A satellite antenna with a compass, 42 g, stands above a drone's arm on a stainless tube 6 mm outside, 4 inside and 148 long, with a 2 mm cross hole 12 above its lower end, and this part holds the tube upright on the arm and keeps its heading. It sits on a moulded socket 40 mm wide, whose top is flat along the middle and rounded at 15 mm radius to both sides; from that flat, two bosses 7.2 mm across rise 1.7, 30 apart along the arm, with M3 screws going down into them, a 12 mm pad rises 1.2 midway, and the tube's top belongs at 154. The rotors turn at 45 to 61 a second in hover and their blades pass at 89 to 122, so the mast's first bending mode has to lie between 61 and 89 Hz; it lives outdoors, and 6,000 are needed a year.

Stiffness decides this part. The base holds the tube from 6 to 36 mm above the arm, which leaves 118 mm free, or 125 to the antenna's middle. Held rigidly, that gives √(3 × 193,000 × 51 / 125³ / 0.0455 kg) / 2π ≈ 92 Hz, with the stiffness in N/m. The base's own give has to bring it down into the window; I estimate 73 Hz, to be checked with a tap test.

Glass-filled nylon, injection moulded with a straight pull, can follow the socket's rounded top. The foot reaches 2 mm down over its shoulders, so it can't rock sideways, and is pocketed for the bosses and the pad. The two M3 screws clamp 2 mm of nylon on the bosses.

The column is 15 mm across at the foot and tapers upward. Its bore opens slightly toward the top for release, and glue fills the difference. A 2 mm cross hole, drilled 18 mm up, takes a pin that keeps the compass's heading.

CAD program (FreeCAD, mm):

```python
"""Mast base. Its foot straddles the hinge's socket."""

import math
import FreeCAD as App
import Part
from FreeCAD import Vector

DRAFT = 1
M3_CLEAR = 3.4
TUBE_W, TUBE_H, TUBE_R = 35, 40, 13
SOCKET_X = -64
SOCKET_WALL = 2.8
HINGE_BOLTS = (-55, -25)
SEAT_BOSS_D = 7.2
SEAT_BOSS_H = 1.7
MAST_D = 6
MAST_L = 148
MAST_SEAT, MAST_FOOT_T, MAST_SKIRT, MAST_BASE_D, MAST_BASE_H = 6, 3.7, 2, 15, 36
MAST_PIN_D = 2
MAST_PINS = (12, MAST_L - 5)


def tan(a):
    return math.tan(math.radians(a))


def inset(points, by):
    """An anticlockwise polygon with every side moved inward."""
    moved = []
    for a, b, c in zip(points[-1:] + points[:-1], points, points[1:] + points[:1]):
        n, m = (Vector(p[1] - q[1], q[0] - p[0], 0).normalize() for p, q in ((a, b), (b, c)))
        step = (n + m) * (by / (1 + n.dot(m)))
        moved.append((b[0] + step.x, b[1] + step.y))
    return moved


SOCKET_HALF_W, SOCKET_HALF_H = TUBE_W / 2 + SOCKET_WALL, TUBE_H / 2 + SOCKET_WALL


def drafted(points, z0, z1, angle):
    """The outline at z0, drawn to z1 and narrowing by the angle; a negative angle widens."""
    levels = (points, z0), (inset(points, abs(z1 - z0) * tan(angle)), z1)
    wires = [Part.makePolygon([Vector(x, y, z) for x, y in outline + outline[:1]]) for outline, z in levels]
    return Part.makeLoft(wires, True, True)


def lathe(profile):
    """A solid of revolution about Z, from the (radius, height) corners of its side."""
    cones = [Part.makeCone(r0, r1, z1 - z0, Vector(0, 0, z0)) for (r0, z0), (r1, z1) in zip(profile, profile[1:])]
    return cones[0].multiFuse(cones[1:])


def pin(d, z0, z1, angle=0, at=(0, 0)):
    """A boss or core pin of diameter d at z0, narrowing toward z1."""
    height = abs(z1 - z0)
    spot, along = Vector(*at, z0), Vector(0, 0, z1 - z0)
    if angle == 0:
        return Part.makeCylinder(d / 2, height, spot, along)
    return Part.makeCone(d / 2, d / 2 - height * tan(angle), height, spot, along)


def socket_outside():
    lean = SOCKET_HALF_H * tan(DRAFT)
    section = [(SOCKET_HALF_W, 0), (SOCKET_HALF_W - lean, SOCKET_HALF_H), (lean - SOCKET_HALF_W, SOCKET_HALF_H), (-SOCKET_HALF_W, 0), (lean - SOCKET_HALF_W, -SOCKET_HALF_H), (SOCKET_HALF_W - lean, -SOCKET_HALF_H)]
    wire = Part.makePolygon([Vector(SOCKET_X, y, z) for y, z in section + section[:1]])
    outside = Part.Face(wire).extrude(Vector(-SOCKET_X - 1, 0, 0))
    corners = [e for e in outside.Edges if e.BoundBox.XLength > 1 and abs(e.CenterOfMass.z) > 1]
    return outside.makeFillet(TUBE_R + SOCKET_WALL - 0.5, corners)


MAST_X = sum(HINGE_BOLTS) / 2
MAST_BOLTS = [(x - MAST_X, 0) for x in HINGE_BOLTS]


def mast_perch():
    """The hinge's socket, with room round its bosses."""
    pockets = [pin(SEAT_BOSS_D + 0.6, SEAT_BOSS_H, -3, -3, at) for at in MAST_BOLTS]
    socket = socket_outside().translated(Vector(-MAST_X, 0, -SOCKET_HALF_H))
    return socket.multiFuse([pin(12.7, -1, 1.4, 3), *pockets])


drilled = True

r = MAST_BASE_D / 2
base = drafted([(-21.5, -5), (-8, -13), (8, -13), (21.5, -5), (21.5, 5), (8, 13), (-8, 13), (-21.5, 5)], -MAST_SKIRT, MAST_FOOT_T, 3)
base = base.fuse(lathe([(r, 1), (r - 0.4, MAST_BASE_H - 14), (r - 1.2, MAST_BASE_H - 7), (r - 2.8, MAST_BASE_H)])).removeSplitter()
base = base.cut(mast_perch())
for hole in [pin(MAST_D + 0.1, MAST_SEAT, MAST_BASE_H, -0.5), pin(5, 0, MAST_SEAT, 3), *[pin(M3_CLEAR, 0, MAST_FOOT_T, at=at) for at in MAST_BOLTS]]:
    base = base.cut(hole)
if drilled:
    base = base.cut(Part.makeCylinder(MAST_PIN_D / 2, 2 * r, Vector(0, -r, MAST_SEAT + MAST_PINS[0]), Vector(0, 1, 0)))

result = base.removeSplitter()
Part.show(result)
```
